Design a servo's output shaft with its gear. Heights are from the deck, in mm.
- Lower bearing 4 x 8 x 2, from 1.9, inner ring fixed on a post. Upper bearing 6 x 10 x 2.5, from 10.5, outer ring fixed.
- Drive: 11 teeth, module 0.4, 25°, shift +0.1, 9.0 away, from 3.3 to 7.35, at 3.09 to 1. On that axis, an 11.4 wheel starts at 7.35 and a 12.0 one ends at 1.1.
- Two radial stop faces, 1.7 high, stand 220° apart. Travel is 180°.
- A nylon key, 4 across and 3.3 long, with a 1 mm peg on top, 1.0 long and 1.25 off centre, couples a sensor shaft that ends at 7.0. Its angle to the stops matters: at mid-travel the peg points to the middle of the 220°.
- Horn: 25-tooth spline, 5.9, M2.5 screw, above a cover that ends at 14.5 with a 6.3 hole.
- The chamber is 14.7 wide.

Stall: 0.49 N m, with 49 N sideways on the horn. 30,000 a year.

Everything here must share one axis, so it is one piece of free-cutting brass, turned from bar; the teeth are then hobbed and the spline broached.

The ratio asks for 34 teeth, 14.3 mm across, which just fits the chamber. The face is 3.7 mm wide for a tooth force of 0.49 / 0.0068 = 72 N. A 6.4 mm collar above it passes the neighbouring wheel and shoulders the upper bearing.

The lower bearing turns on its outer ring, so a recess of 8.01 mm slips over it. Below that, a 40 degree lug is all that remains of the hub's skirt: 220 less 40 gives the travel. Its flat flanks meet the stops with about 37 MPa at stall.

Above the recess is the key's pocket. The hole for its peg is drilled in the same holding as the lug, which ties the sensor to the stops. A 5.1 mm neck under the spline lets the flutes run out. The M2.5 thread is 5 mm deep.

The model, in FreeCAD:

```python
"""Output gear. Its heights are from the end of the stop lug, 0.3 above the deck; those of the cover and wheel 3, and OUTPUT_Z, are from the case's underside, 20 below the deck."""

import math
import FreeCAD as App
import Part
from FreeCAD import Vector

OUTPUT_TEETH = (0.4, 34, 25, -0.1)  # module, count, angle, shift


def tip_d(teeth):
    module, count, angle, shift = teeth
    return module * (count + 2 + 2 * shift)


COVER_WALL = 1
LEAD_IN = 0.3
SHOULDER_Z = 31
CROWN_Z = 34.5
CEILING_Z = SHOULDER_Z - COVER_WALL
UPPER_BEARING_BORE = 6  # MR106
LOWER_BEARING_OUTSIDE, LOWER_BEARING_WIDTH, LOWER_BEARING_OUTER_D = 8, 2, 6.8  # MR84: it bears 140 N at rest, and takes 137 in a stall on the stop
BEARING_SLIP = 0.01
BEARING_RELIEF = 0.3
END_PLAY = 0.05
END_FLOAT = 0.2
GEAR_GAP = 0.5  # between gears that pass over each other; 0.25 of it is left when they float toward each other
BUSH_PROUD = 0.2
COVER_BUSH_Z = CEILING_Z - BUSH_PROUD
EDGE = 0.1  # chamfer on gear blanks
WHEEL_3_WIDTH = 2.3
GEAR_3_TOP = COVER_BUSH_Z - END_FLOAT + 2 * END_PLAY
WHEEL_3_Z = GEAR_3_TOP - END_PLAY - WHEEL_3_WIDTH
UNDER_WHEEL_3 = WHEEL_3_Z - GEAR_GAP  # the output wheel ends here
OUTPUT_Z, OUTPUT_L = 20.3, 17.7
SPLINE_TEETH, SPLINE_D, SPLINE_ROOT_D, SPLINE_LAND, SPLINE_L, SPLINE_CHAMFER = 25, 5.9, 5.25, 0.1, 3, 0.2  # 25T servo spline: V teeth, with a land at tip and root
HORN_THREAD, HORN_PITCH, HORN_THREAD_L, HORN_DRILL_DEPTH, HORN_SINK_D = 2.5, 0.45, 5, 6.5, 3
JOURNAL_TOP, NECK_D = CROWN_Z - OUTPUT_Z, 5.1  # the journal fills the cover's hole; the spline's flutes run out in the neck above it
LUG_H, LUG_ANGLE = 1.6, 40  # its flat flanks meet the deck's stop ribs, with 37 MPa at stall
HUB_D = 12
OUTPUT_FACE = 3.7
COLLAR_D = 6.4
COLLAR_TOP = 10.05
HUB_TOP = UNDER_WHEEL_3 - OUTPUT_FACE - OUTPUT_Z
KEY_BORE, KEY_DEPTH, KEY_PEG_BORE, KEY_PEG_DEPTH, KEY_PEG_POINT, KEY_PEG_X = 4, 3.4, 1, 1.3, 140, -1.25
KEY_FLOOR = LUG_H + LOWER_BEARING_WIDTH + BEARING_RELIEF
KEY_TOP = KEY_FLOOR + KEY_DEPTH
ORIGIN, UP = Vector(0, 0, 0), Vector(0, 0, 1)


def prism(points, z, height):
    """Upright prism on a polygon of (x, y) points."""
    corners = [Vector(x, y, z) for x, y in points]
    return Part.Face(Part.makePolygon(corners + corners[:1])).extrude(UP * height)


def turned(points, x=0):
    """Solid of revolution from (radius, z) points about an upright axis."""
    corners = [Vector(x + r, 0, z) for r, z in points]
    return Part.Face(Part.makePolygon(corners + corners[:1])).revolve(Vector(x, 0, 0), UP, 360)


def tooth_gaps(z, teeth, width):
    """What the hob takes from the blank of an involute gear with a tooth on +x."""
    m, n, angle, shift = teeth
    pressure = math.radians(angle)
    pitch_r = m * n / 2
    base_r, root_r, out_r = pitch_r * math.cos(pressure), pitch_r + m * (shift - 1.25), tip_d(teeth) / 2 + m / 40
    thickness = m * (math.pi / 2 + 2 * shift * math.tan(pressure))

    def flank(r, side):
        roll = math.acos(min(base_r / r, 1))
        half_tooth = thickness / (2 * pitch_r) + (math.tan(pressure) - pressure) - (math.tan(roll) - roll)
        return Vector(r * math.cos(math.pi / n - half_tooth), side * r * math.sin(math.pi / n - half_tooth), 0)

    radii = [max(base_r, root_r) + (out_r - max(base_r, root_r)) * (k / 5) ** 1.5 for k in range(6)]
    one_pitch = []
    for side in (1, -1):
        involute = Part.BSplineCurve()
        involute.interpolate([flank(r, side) for r in radii])
        one_pitch.append(involute.toShape())
        if root_r < base_r:
            one_pitch.append(Part.LineSegment(flank(root_r, side), flank(base_r, side)).toShape())
    one_pitch.append(Part.Arc(flank(root_r, 1), Vector(root_r, 0, 0), flank(root_r, -1)).toShape())
    next_flank = App.Rotation(UP, 360 / n).multVec(flank(out_r, -1))
    one_pitch.append(Part.LineSegment(flank(out_r, 1), next_flank).toShape())
    edges = [edge.rotated(ORIGIN, UP, (k + 0.5) * 360 / n) for k in range(n) for edge in one_pitch]
    toothed = Part.Face(Part.Wire(Part.sortEdges(edges)[0])).extrude(UP * width)
    gaps = Part.makeCylinder(out_r + m, width).cut(toothed)
    return gaps.translated(Vector(0, 0, z))


def rim_contour(teeth, width, z=0):
    tip_r = tip_d(teeth) / 2
    return [(tip_r - EDGE, z), (tip_r, z + EDGE), (tip_r, z + width - EDGE), (tip_r - EDGE, z + width)]


def output_contour():
    journal_r, spline_r, spline_z = (UPPER_BEARING_BORE - BEARING_SLIP) / 2, SPLINE_D / 2, OUTPUT_L - SPLINE_L
    return [(HUB_D / 2 - EDGE, 0), (HUB_D / 2, EDGE), (HUB_D / 2, HUB_TOP), *rim_contour(OUTPUT_TEETH, OUTPUT_FACE, HUB_TOP),
            (COLLAR_D / 2, HUB_TOP + OUTPUT_FACE), (COLLAR_D / 2, COLLAR_TOP), (journal_r, COLLAR_TOP), (journal_r, JOURNAL_TOP - LEAD_IN), (journal_r - LEAD_IN, JOURNAL_TOP),
            (NECK_D / 2, JOURNAL_TOP), (NECK_D / 2, spline_z), (spline_r, spline_z), (spline_r, OUTPUT_L - SPLINE_CHAMFER), (spline_r - SPLINE_CHAMFER, OUTPUT_L)]


def output_recess():
    """Inside of the lug, seat of the lower bearing, relief for its inner ring and pocket of the key, from the mouth upward."""
    seat_r, seat_top = (LOWER_BEARING_OUTSIDE + BEARING_SLIP) / 2, LUG_H + LOWER_BEARING_WIDTH
    return [(seat_r + LEAD_IN / 2, 0), (seat_r + LEAD_IN / 2, LUG_H), (seat_r, LUG_H + LEAD_IN), (seat_r, seat_top), (LOWER_BEARING_OUTER_D / 2, seat_top),
            (LOWER_BEARING_OUTER_D / 2, KEY_FLOOR), (KEY_BORE / 2, KEY_FLOOR), (KEY_BORE / 2, KEY_TOP)]


def spline_flute():
    """The straight-flanked gap between two teeth of the spline, about +x; it runs on a little past their tips."""
    foot = Vector(SPLINE_ROOT_D / 2, SPLINE_LAND / 2, 0)
    half_gap = math.pi / SPLINE_TEETH - SPLINE_LAND / SPLINE_D
    mouth = Vector(SPLINE_D / 2 * math.cos(half_gap), SPLINE_D / 2 * math.sin(half_gap), 0)
    past = foot + (mouth - foot) * 1.1
    return [(past.x, -past.y), (foot.x, -foot.y), (foot.x, foot.y), (past.x, past.y)]


def drill_point(d, angle=118):
    return d / 2 / math.tan(math.radians(angle / 2))


gear = turned(output_contour() + [(0, OUTPUT_L), (0, KEY_TOP)] + output_recess()[::-1])
# the seam of the turned faces goes where both the gear and the spline have a gap
gear = gear.rotated(ORIGIN, UP, 58)

# of the ring under the hub only the stop lug stays, on -x
spread = HUB_D * math.tan(math.radians(LUG_ANGLE / 2))
lug = prism([(0, 0), (-HUB_D, spread), (-HUB_D, -spread)], 0, LUG_H)
gear = gear.cut(Part.makeCylinder(HUB_D / 2 + 1, LUG_H).cut(lug))

gear = gear.cut(tooth_gaps(HUB_TOP, OUTPUT_TEETH, OUTPUT_FACE))

flute = prism(spline_flute(), OUTPUT_L - SPLINE_L, SPLINE_L)
gear = gear.cut([flute.rotated(ORIGIN, UP, k * 360 / SPLINE_TEETH) for k in range(SPLINE_TEETH)])

# M2.5 for the horn screw
thread_r, core_r, floor = HORN_THREAD / 2, (HORN_THREAD - HORN_PITCH) / 2, OUTPUT_L - HORN_DRILL_DEPTH
gear = gear.cut(turned([(0, OUTPUT_L), (HORN_SINK_D / 2, OUTPUT_L), (thread_r, OUTPUT_L + thread_r - HORN_SINK_D / 2), (thread_r, OUTPUT_L - HORN_THREAD_L),
                        (core_r, OUTPUT_L - HORN_THREAD_L), (core_r, floor), (0, floor - drill_point(2 * core_r))]))

# a hole in the pocket's floor clocks the key to the lug
peg_r, peg_floor = KEY_PEG_BORE / 2, KEY_TOP + KEY_PEG_DEPTH
gear = gear.cut(turned([(0, KEY_TOP), (peg_r, KEY_TOP), (peg_r, peg_floor), (0, peg_floor + drill_point(KEY_PEG_BORE, KEY_PEG_POINT))], KEY_PEG_X))

result = gear
Part.show(result)
```
